Handle for a quarter-turn water valve in damp plant rooms, worked by one gloved hand; 200,000 a year. Heights in mm above the pipe's axis.

- Stem: shoulder at 34; above it 10 diameter with flats 7 apart, threaded from 40.3. The flats run parallel to the ball's passage, and the handle must show that direction.
- M10 nut, 17 across flats, seated at 41.5 and tightened with a socket.
- Valve neck below: 17.4 diameter, top at 33.8. One lug on its side, square to the pipe, from 25.7 to 32.3, reaches 14.5 from the stem's axis; it is 4.8 wide at radius 7 and narrows by 3° a side.
- Stops against that lug exactly 90° apart, clockwise to shut.
- 4 N m, with no more than 75 N from any finger.
- Neighbouring valves stand at 100 centres with the same handle.
- Nothing above 60.

Two wings in line with the flats point along the passage and share the effort. Their flat tops run from about 24 to 35 mm out, so at 30 mm each finger pushes 4,000 / 60 = 67 N. The span is 79 mm, which leaves 21 mm between neighbours. The wings slope down to the hub to give the socket room, and reach 52 mm.

Wings, hub and stops make one pressure die casting in aluminium A380, powder coated against damp. It is drawn along the stem, with 1.5 to 3° of draft.

The hub is hollow round a 16 mm boss that reaches down to the shoulder. This gives the hole 6.3 mm of plain flat, with a peak pressure of 4,000 / (6.3 × 7.14² / 6) = 75 MPa, under half the yield. The hole is broached parallel, with 0.05 mm of play.

Two opposite tabs hang to 27.8 from a skirt of 22 mm bore. One meets the lug at each end of the 90°, and their sides follow its 3° taper.

The part in CadQuery (millimetres):

```python
"""Handle."""

from math import radians, tan
import cadquery as cq

NECK_TOP = 33.8  # the handle lands here before the stem can drop onto the ball
FORGE_DRAFT = 3
SHOULDER_Z = NECK_TOP + 0.2
STEM_THREAD = 10
FLATS_AF = 7
HUB_D, HUB_BOTTOM, HUB_SHOULDER, HUB_TOP, HUB_TOP_D = 26.8, 33, 39.8, 42.6, 22.2
RECESS_D, NUT_Z = 19.6, 41.5
SKIRT_BORE, TAB_BOTTOM, NOTCH_CORNER = 22, 27.8, 2.9
SPAN, WING_T, WING_BOTTOM, WING_TOP, WING_EDGE = 79, 5.6, 33.3, 52, 1.5
WING_ROOT, WING_KNEE, WING_TIP, WING_RISE = 8, 22.5, 37.5, 43
CAST_DRAFT, CORE_DRAFT, WEB_Z = 1.5, 3, 38
BOSS_D, KEY_PLAY = 16, 0.05  # the boss carries the flatted hole down to the stem's shoulder
PARTING_Z = WING_BOTTOM + WING_EDGE


def slope(angle):
    return tan(radians(angle))


def flatted_hole():
    flats = cq.Workplane("XY").rect(FLATS_AF + KEY_PLAY, HUB_D).extrude(NUT_Z)
    return cq.Workplane("XY").circle((STEM_THREAD + KEY_PLAY) / 2).extrude(NUT_Z).intersect(flats)


def handle_blank():
    """The handle without its hole."""
    hub_r = HUB_D / 2
    # Hub, widest at the parting line
    shoulder = (hub_r - (HUB_SHOULDER - PARTING_Z) * slope(CORE_DRAFT), HUB_SHOULDER)
    top = (HUB_TOP_D / 2, HUB_TOP)
    hub = (
        cq.Sketch()
        .polygon([(0, TAB_BOTTOM), (hub_r - (PARTING_Z - TAB_BOTTOM) * slope(CAST_DRAFT), TAB_BOTTOM),
                  (hub_r, PARTING_Z), shoulder, top, (0, HUB_TOP), (0, TAB_BOTTOM)])
        .vertices(cq.selectors.NearestToPointSelector(shoulder)).fillet(2.5)
        .reset()
        .vertices(cq.selectors.NearestToPointSelector(top)).fillet(1)
        .reset()
    )
    handle = cq.Workplane("XZ").placeSketch(hub).revolve(360, (0, 0, 0), (0, 1, 0))

    # Two wings, blended into the hub
    side = (
        cq.Sketch()
        .polygon([(WING_ROOT, WING_BOTTOM), (SPAN / 2, WING_BOTTOM), (WING_TIP, WING_TOP), (WING_KNEE, WING_TOP),
                  (WING_ROOT, WING_TOP - (WING_KNEE - WING_ROOT) * slope(WING_RISE)), (WING_ROOT, WING_BOTTOM)])
        .vertices(">Y").fillet(3)
        .reset()
    )
    wing_top_x = WING_T / 2 - (WING_TOP - WING_BOTTOM) * slope(CAST_DRAFT)
    wedge = (
        cq.Workplane("XZ", origin=(0, SPAN, 0))
        .polyline([(-WING_T / 2, WING_BOTTOM), (WING_T / 2, WING_BOTTOM),
                   (wing_top_x, WING_TOP), (-wing_top_x, WING_TOP)])
        .close()
        .extrude(SPAN)
    )
    wing = (
        cq.Workplane("YZ", origin=(-WING_T, 0, 0))
        .placeSketch(side)
        .extrude(2 * WING_T)
        .intersect(wedge)
        .edges("(not (|X or <Y)) or >Y")  # the rim and the lower corner of the tip, but not the root
        .fillet(WING_EDGE)
    )
    handle = (
        handle.union(wing)
        .union(wing.rotate((0, 0, 0), (0, 0, 1), 180))
        .edges()
        .filter(lambda e: HUB_TOP_D / 2 < abs(e.Center().y) < hub_r)  # where the wings meet the hub
        .fillet(0.8)
    )

    # Two notches in the skirt leave two opposite tabs: one lies flat on the lug when shut, the other when open
    flank = NOTCH_CORNER - (NOTCH_CORNER + HUB_D) * slope(FORGE_DRAFT)
    notch_h = HUB_BOTTOM - TAB_BOTTOM
    notch = (
        cq.Workplane("XY", origin=(0, 0, TAB_BOTTOM))
        .polyline([(NOTCH_CORNER, NOTCH_CORNER), (-HUB_D, flank), (-HUB_D, -HUB_D), (flank, -HUB_D)])
        .close()
        .offset2D(notch_h * slope(CAST_DRAFT), "intersection")
        .extrude(notch_h, taper=CAST_DRAFT)
    )
    handle = (
        handle.cut(notch)
        .cut(notch.rotate((0, 0, 0), (0, 0, 1), 180))
        .edges("<Z and %LINE")
        .fillet(1.2)
    )

    # The hub is cored from below, round the boss
    skirt = SKIRT_BORE / 2 - (WEB_Z - TAB_BOTTOM) * slope(CORE_DRAFT)
    boss = BOSS_D / 2 + (WEB_Z - SHOULDER_Z) * slope(CORE_DRAFT)
    core = (
        cq.Sketch()
        .polygon([(0, TAB_BOTTOM), (SKIRT_BORE / 2, TAB_BOTTOM), (skirt, WEB_Z), (boss, WEB_Z),
                  (BOSS_D / 2, SHOULDER_Z), (0, SHOULDER_Z), (0, TAB_BOTTOM)])
        .vertices(">Y").fillet(1)
        .reset()
    )
    handle = handle.cut(cq.Workplane("XZ").placeSketch(core).revolve(360, (0, 0, 0), (0, 1, 0)))

    # Recess for the nut
    recess = (
        cq.Workplane("YX", origin=(0, 0, HUB_TOP))
        .circle(RECESS_D / 2)
        .extrude(HUB_TOP - NUT_Z, taper=CORE_DRAFT)
    )
    return handle.cut(recess)


result = handle_blank().cut(flatted_hole())
```
